This part closes the underside of a two-port SFP+ shell and is the floor that the lower module slides on. All sizes in mm; x runs from the mouth, y from the middle, z from the shell's underside.

Requirements:
- Floor top at z 0.25, from the mouth to where the connector's foot begins at x 49.6.
- The shell's walls have outer faces at y ±7.25. Their lower edges stand on the floor ahead of x 11.1 and stop at z 0.45 behind it. Ahead of x 10.1 a thin collar hugs them, so nothing may stand outside them there. Behind that, the collar's wings lie on the walls, nowhere below a line from x 10.1, z 0.4 to x 18.3, z 7.4.
- Wall pins with shoulders 1.9 wide pass down at y ±7.125, x 11.1 to 42.7 by 7.9.
- Each wall has two catches, 1.8 wide and 1.25 high, centred at x 26 and 40.3, z 1.9. They stand 0.24 proud, with square edges facing up.
- Board top at z -0.25, with three plated 1.05 holes at x 47.9, y 0 and ±3.6. The connector presses down above them with 31 N each.
- Indoor air, -40 to +85 °C; 200,000 a year.

A flat floor with snap-on sides and pins suits one progressive-die stamping. I use 0.25 mm nickel silver, which stays bare and springs enough to pass the catches.

Two flanges, 3 mm high, lie outside the walls from x 12.15 to 48.6. At each catch an ear rises to 4 mm, which leaves 1.4 mm of metal above the window instead of 0.4. The windows are 2.0 x 1.45, with 0.05 of play at the catch's holding edge. Ahead of the flanges the nose is 14.2 wide, inside the walls' outer faces.

Slots 2.1 wide run through the bends to let the wall pins pass.

The three board pins fall inside the floor's outline, so I bend them down out of windows 4.2 x 1.9. Each has a 1.4 shoulder that stops on the board and an eye 1.2 wide, 0.15 over its hole. The pressing load gives 31 / (0.56 x 0.25) = 220 MPa in the legs beside the eye's slot. The bend lies right under the connector's push.

CAD program (FreeCAD, mm):

```python
"""Bottom plate."""

import math

import FreeCAD as App
import Part
from FreeCAD import Vector

T, BEND_R = 0.25, 0.2
PORT_W = 14.0
HALF_W = PORT_W / 2 + T
WALL_FOOT = T + BEND_R
PLAY = 0.1
SNUG = 0.05
RELIEF = 0.3
PUNCH_R = 0.12
STANDOFF, SHOULDER_W = 0.25, 1.9
CAGE_PIN = dict(eye=(1.2, 1.7), slot=(0.55, 1.1), eye_z=-1.15, stem=(0.8, 0.48), tip_z=-2.7)
FRONT_PINS = [11.1 + 7.9 * i for i in range(5)]
CATCH_W = 1.8
CATCH_L = 1.25
WINDOW_W, WINDOW_L = CATCH_W + 2 * PLAY, CATCH_L + 2 * PLAY
PLATE_CATCH_X, PLATE_CATCH_Z = (26.0, 40.3), 1.9
PLATE_L, PLATE_NOSE_W, PLATE_END_W, PIN_SLOT_Y = 49.5, 14.2, 12.4, 6.85
FLANGE_X, FLANGE_H, FLANGE_CHAMFER = (12.15, 48.6), 3.0, 1.4
EAR_W, EAR_H = 3.8, 4.0
SEAT_X, SEAT_W = 40.8, 1.2  # a short tongue of the floor at each side, which ends in line with the wall's inner face
PLATE_PIN_X, PLATE_PIN_PITCH, PLATE_WINDOW = 47.9, 3.6, (4.2, 1.9)
X, Y, Z = Vector(1, 0, 0), Vector(0, 1, 0), Vector(0, 0, 1)


def edges_along(shape, axis):
    """The straight edges that run along an axis."""
    return [e for e in shape.Edges if abs(e.tangentAt(e.FirstParameter).dot(axis)) > 0.999]


def trough(half_w, z, radius):
    """A block as long as the flanges, rounded along its two lower edges."""
    block = Part.makeBox(rear - front, 2 * half_w, EAR_H, Vector(front, -half_w, z))
    return block.makeFillet(radius, [e for e in edges_along(block, X) if e.CenterOfMass.z < EAR_H / 2])


def punch(x, y, length, width, height, radius):
    """A block centred on x and y, with rounded corners."""
    block = Part.makeBox(length, width, height, Vector(x - length / 2, y - width / 2, 0))
    return block.makeFillet(radius, edges_along(block, Z))


def needle(low, eye, slot, eye_z, stem, tip_z):
    """An eye-of-needle pin under its shoulder."""
    neck, tip = stem
    half = Vector(T / 2, 0, 0)

    outline = [(-neck / 2, low), (-tip / 2, tip_z), (tip / 2, tip_z), (neck / 2, low), (-neck / 2, low)]
    body = Part.Face(Part.makePolygon([Vector(0, y, z) for y, z in outline])).extrude(half)
    body = body.makeFillet(tip / 3, [e for e in edges_along(body, X) if e.CenterOfMass.z < eye_z])

    ellipse = Part.Ellipse(Vector(0, 0, eye_z + eye[1] / 2), Vector(0, eye[0] / 2, eye_z), Vector(0, 0, eye_z))
    body = body.fuse(Part.Face(Part.Wire(ellipse.toShape())).extrude(half))

    r = slot[0] / 2
    top, bottom = eye_z + slot[1] / 2 - r, eye_z - slot[1] / 2 + r
    hole = Part.Wire([
        Part.Arc(Vector(0, r, top), Vector(0, 0, top + r), Vector(0, -r, top)).toShape(),
        Part.LineSegment(Vector(0, -r, top), Vector(0, -r, bottom)).toShape(),
        Part.Arc(Vector(0, -r, bottom), Vector(0, 0, bottom - r), Vector(0, r, bottom)).toShape(),
        Part.LineSegment(Vector(0, r, bottom), Vector(0, r, top)).toShape(),
    ])
    body = body.cut(Part.Face(hole).extrude(half))
    return body.fuse(body.translated(-half)).removeSplitter()


front, rear = FLANGE_X
window_l, window_w = PLATE_WINDOW
neck = window_w - 2 * T

# sheet bent up at both sides
channel = trough(HALF_W + T, 0, BEND_R + T)
inside = trough(HALF_W, T, BEND_R)

# flanges with their ears
outline = [
    (front, 0),
    (rear, 0),
    (rear, FLANGE_H),
    (front + FLANGE_CHAMFER, FLANGE_H),
    (front, FLANGE_H - FLANGE_CHAMFER),
    (front, 0),
]
flanges = Part.Face(Part.makePolygon([Vector(x, -PORT_W, z) for x, z in outline])).extrude(Y * (2 * PORT_W))
ears = [Part.makeBox(EAR_W, 2 * PORT_W, EAR_H, Vector(x - EAR_W / 2, -PORT_W, 0)) for x in PLATE_CATCH_X]
flanges = flanges.multiFuse(ears).removeSplitter()
flanges = flanges.makeFillet(0.2, [e for e in edges_along(flanges, Y) if e.CenterOfMass.z > T])

window_z = PLATE_CATCH_Z + SNUG - PLAY  # most of the play lies behind the root
catch_windows = [
    Part.makeBox(WINDOW_W, 2 * PORT_W, WINDOW_L, Vector(x - WINDOW_W / 2, -PORT_W, window_z - WINDOW_L / 2))
    for x in PLATE_CATCH_X
]
plate = channel.cut(inside).common(flanges).cut(catch_windows)

# nose and rear end
plate = plate.fuse(Part.makeBox(front, PLATE_NOSE_W, T, Vector(0, -PLATE_NOSE_W / 2, 0)))
plate = plate.fuse(Part.makeBox(PLATE_L, PLATE_END_W, T, Vector(0, -PLATE_END_W / 2, 0)))
plate = plate.removeSplitter()

# slots through the bends, for the walls' pins and round the floor's short tongues
pin_slots = [
    punch(x, s * (PIN_SLOT_Y + 0.5), SHOULDER_W + 2 * PLAY, 1, WALL_FOOT, PUNCH_R)
    for s in (-1, 1)
    for x in FRONT_PINS
]
seat_slots = [
    punch(SEAT_X + SEAT_W / 2 - RELIEF / 2, s * (PIN_SLOT_Y + 0.5), 2 * SEAT_W + RELIEF, 1, WALL_FOOT, PUNCH_R)
    for s in (-1, 1)
]
plate = plate.cut(pin_slots).cut(seat_slots)
plate = plate.fuse(Part.makeBox(SEAT_W, PORT_W, T, Vector(SEAT_X - SEAT_W / 2, -PORT_W / 2, 0)))

# windows that the three pins are bent out of
root = PLATE_PIN_X + T / 2 + BEND_R + T
pin_windows = [
    punch(root - window_l / 2, y, window_l, window_w, T, 0.2) for y in (-PLATE_PIN_PITCH, 0, PLATE_PIN_PITCH)
]
plate = plate.cut(pin_windows).removeSplitter()

# the pins, each under its bent shoulder
inner_x, outer_x = PLATE_PIN_X + T / 2, PLATE_PIN_X - T / 2
side = -neck / 2
bend = Vector(inner_x + BEND_R, side, -BEND_R)
diagonal = Vector(-math.sqrt(0.5), 0, math.sqrt(0.5))
profile = Part.Wire([
    Part.Arc(Vector(bend.x, side, 0), bend + diagonal * BEND_R, Vector(inner_x, side, -BEND_R)).toShape(),
    Part.makePolygon([
        Vector(inner_x, side, -BEND_R),
        Vector(inner_x, side, -STANDOFF),
        Vector(outer_x, side, -STANDOFF),
        Vector(outer_x, side, -BEND_R),
    ]),
    Part.Arc(Vector(outer_x, side, -BEND_R), bend + diagonal * (BEND_R + T), Vector(bend.x, side, T)).toShape(),
    Part.makePolygon([
        Vector(bend.x, side, T),
        Vector(root, side, T),
        Vector(root, side, 0),
        Vector(bend.x, side, 0),
    ]),
])
shoulder = Part.Face(profile).extrude(Y * neck)
pin = needle(-STANDOFF, **CAGE_PIN).translated(Vector(PLATE_PIN_X, 0, 0))
for y in (-PLATE_PIN_PITCH, 0, PLATE_PIN_PITCH):
    plate = plate.fuse(shoulder.translated(Vector(0, y, 0))).fuse(pin.translated(Vector(0, y, 0)))

result = plate.removeSplitter()
Part.show(result)
```
